The front rim of a woven balcony table top is wanted, 20,000 times a year. It joins the front face of a straight rear bar, a 20 mm square tube 600 mm long, and it must leave no corners towards the people who pass. Measured from the middle of the rear bar's back face, the bar's front face lies at 20 mm. Two ribs of 20 mm square tube, centred 118 mm to each side, run forward from the bar and support the rim, with their undersides level. The finished top may be 610 mm wide and 400 mm deep, including 5 mm of weave all round, and the strand is wound tightly over the rim. Somebody may lean on the middle of the front edge with 300 N. Rain gets through the weave.

A half round between two straight ends gives a front without corners and uses the full width. Taking 5 mm of weave off each side leaves 600 × 390 mm of steel, so the centre-line radius is 290 mm and each straight end is 70 mm long.

I roll it from galvanised 20 × 20 × 1 mm tube, which meets the bar and the ribs flush. Between the ribs, 300 N × 236 mm / 4 gives 17,700 N mm, or about 47 MPa in bending at the front vent. The tube's 2 mm outer corners let the strand bend round it.

The ends are welded against the closed face of the rear bar, which would seal the tube. Three 4 mm vents, one near each end and one at the front, let out welding gas and washing water. They are all underneath, away from the rain.

The part in FreeCAD (millimetres):

```python
"""Bow."""

import FreeCAD as App
import Part
from FreeCAD import Vector

TUBE, WALL, TUBE_R = 20, 1, 2
VENT_D = 4  # drain and vent holes
TOP_W = 610
TOP_DEPTH = 400
VENT_IN = 15
STRAND_T = 1
WAVE = 1.5  # how far a weft rises over a warp and dips under it
WEAVE_T = 2 * (STRAND_T + WAVE)
RIM_R = TOP_W / 2 - WEAVE_T
BOW_Y = TOP_DEPTH - 2 * WEAVE_T - RIM_R
BOW_R = RIM_R - TUBE / 2
BOW_VENTS = [(-BOW_R, TUBE + VENT_IN), (0, BOW_Y + BOW_R), (BOW_R, TUBE + VENT_IN)]


def square_bar(size, radius):
    corner = Vector(BOW_R - size / 2, TUBE, -size / 2)
    leg = Part.makeBox(size, BOW_Y - TUBE, size, corner)
    long_edges = [e for e in leg.Edges if abs(e.tangentAt(e.FirstParameter).y) > 0.5]
    leg = leg.makeFillet(radius, long_edges)
    section = max(leg.Faces, key=lambda f: f.CenterOfMass.y)
    bend = section.revolve(Vector(0, BOW_Y, 0), Vector(0, 0, 1), 180)
    other_leg = leg.mirror(Vector(0, 0, 0), Vector(1, 0, 0))
    return leg.multiFuse([bend, other_leg]).removeSplitter()


vents = [
    Part.makeCylinder(VENT_D / 2, TUBE / 4, Vector(x, y, -TUBE / 2))
    for x, y in BOW_VENTS
]
bow = square_bar(TUBE, TUBE_R).cut(square_bar(TUBE - 2 * WALL, TUBE_R - WALL))
for vent in vents:
    bow = bow.cut(vent)

result = bow
Part.show(result)
```
